An air duct inside a robot's tail ends just short of a removable plastic cover. Something must close that gap.

- Duct face: a flat frame, 290 × 229 mm outside, with corners of 8 mm radius. It has two openings, both 278 mm wide, one 84 and one 127 mm high. All its bars are 6 mm wide.
- Gap to the cover, when fitted: 4.2 mm, parallel, but narrowing to 3.7 mm at the outer edges of the two upright bars, where the cover begins to curve.
- The cover is 4 mm ABS held by two screws at its lower edge, so it must not be pushed outward.
- It is drawn straight off backward and put back many times over the robot's life.
- It must stop air between the two openings as well as to the outside; there is no water or pressure to hold.

Only air has to be stopped, and the cover is thin, so softness matters more than sealing force. The gasket is soft open-cell polyurethane foam, 8 mm thick, of about 3 kPa at 40%. Fitted, it is squeezed to 4.2 mm, or by 48%, and presses with about 4 kPa, or 30 N in all. A formed ABS cover can stray by 1 mm; where it stands that much farther off, the foam still touches, squeezed by 35%. Open cells still pass a little air, as the squeeze narrows them but doesn't close them; with no pressure to hold, that is little beside what the duct carries.

Closed-cell EPDM sponge, 5 mm thick and squeezed by 0.8 mm, or 16%, would not be soft enough. A soft grade takes 14 to 35 kPa at 25%, so some 9 to 22 kPa here, and on the frame's 7700 mm² this would push the cover outward with 70 to 170 N. Nor would it be sure to touch all round, as its 0.8 mm of squeeze is less than the cover's stray.

It is one frame with its crossbar, cut whole with a rule die. Strips laid by hand would leave joints at the corners and at the bar, just where air would pass from one opening to the other.

The bars use the full 6 mm of the duct's face, which gives the most area for glue. The gasket is glued to the duct, so the cover comes away clean.

The model, in build123d:

```python
"""Duct gasket. It is glued to the duct at Z = 0 and faces the cover toward +Z.

Y runs up the duct's face. The origin is level with the cover's lower edge (HOOD_Z), 182 below the frame's middle.
DUCT_ROOMS gives the bottom and top of each opening as heights over the floor.
"""

from build123d import *

HOOD_Z = 228
DUCT_W = 278
DUCT_ROOMS = [(300, 384), (390, 517)]
DUCT_RIM = 6
SPONGE_T = 8  # soft open-cell polyurethane foam, squeezed to 4.2 when fitted


def outline(corners, inset=0):
    """A polygon whose corners are rounded by their third number."""
    turn = sum(a[0] * b[1] - a[1] * b[0] for a, b in zip(corners, corners[1:] + corners[:1]))
    with BuildSketch(mode=Mode.PRIVATE) as s:
        Polygon(*[c[:2] for c in (corners if turn > 0 else corners[::-1])], align=None)
        for x, y, *r in corners:
            if r and r[0]:
                fillet(s.vertices().sort_by_distance((x, y, 0))[0], r[0])
        if inset:
            offset(amount=-inset, kind=Kind.INTERSECTION)
    return s.sketch


def rounded(w, h, r, at=(0, 0)):
    return outline([(at[0] + x * w / 2, at[1] + y * h / 2, r) for x, y in ((-1, -1), (1, -1), (1, 1), (-1, 1))])


def duct_rooms(grow=0, rooms=DUCT_ROOMS):
    """Width, height, corner radius and middle of each."""
    return [(DUCT_W + 2 * grow, high - low + 2 * grow, 2 + grow, (0, (low + high) / 2 - HOOD_Z + 1.5)) for low, high in rooms]


def duct_rim(grow=DUCT_RIM):
    return duct_rooms(grow, [(DUCT_ROOMS[0][0], DUCT_ROOMS[-1][1])])[0]


def duct_frame(width):
    grow = (DUCT_RIM - width) / 2
    return rounded(*duct_rim(grow + width)) - [rounded(*room) for room in duct_rooms(grow)]


with BuildPart() as p:
    extrude(duct_frame(DUCT_RIM), SPONGE_T)

result = p.part
```
